Under each motor of a drone, a round plastic pod opens downward into a 94.6 mm recess, with a 77 mm mouth inside it. This piece closes the mouth and carries the motor's speed controller. About the rotor's axis, four M3 inserts stand on an 86 mm circle, at 45 degrees to the arm, with a rubber gasket round them. The controller is 58 x 32 mm, lengthwise along the arm, with M3 threads at ±33.5 mm; its cooling fins, 44 x 22.6 mm and 8 mm high, must reach the outside air. Rain blows at it from below, and water that gets in must get out. For 80 aircraft, 480 are needed a year.

The cover holds a warm controller and closes a wet place, so it is a flat aluminium disc: 6061-T6, 1.5 mm thick, laser-cut, tumbled and anodised. The metal also spreads some of the heat.

At 94 mm across it drops into the recess with 0.3 mm all round. A window of 48 x 26 mm lets the fins stand out into the air, with about 2 mm of play. It is smaller than the controller by 5 mm at each end and 3 mm at each side. That rim is where the controller is bedded in sealant, so that the window stays tight.

Six 3.4 mm holes serve the four cover screws and the controller's two. A 3 mm drain hole lies 28 mm from the centre, clear of the controller and inside the pod's mouth.

CAD program (CadQuery, mm):

```python
"""Pod cover."""

import math
import cadquery as cq

CLEAR_M3 = 3.4
COVER_D = 94
COVER_T = 1.5
COVER_PCD = 86
DRAIN_D = 3
DRAIN_Y = 28
ESC_BOLT = 33.5
ESC_WINDOW = (48, 26)


def on_circle(d, count=4, start=45):
    return [(d / 2 * math.cos(a := math.radians(start + 360 * k / count)), d / 2 * math.sin(a)) for k in range(count)]


COVER_BOLTS = on_circle(COVER_PCD)
ESC_BOLTS = [(-ESC_BOLT, 0), (ESC_BOLT, 0)]

window = cq.Workplane("XY").rect(*ESC_WINDOW).extrude(COVER_T).edges("|Z").fillet(2)

result = (
    cq.Workplane("XY")
    .circle(COVER_D / 2)
    .extrude(COVER_T)
    .cut(cq.Workplane("XY").pushPoints(COVER_BOLTS + ESC_BOLTS).circle(CLEAR_M3 / 2).extrude(COVER_T))
    .cut(cq.Workplane("XY").center(0, DRAIN_Y).circle(DRAIN_D / 2).extrude(COVER_T))
    .cut(window)
)
```
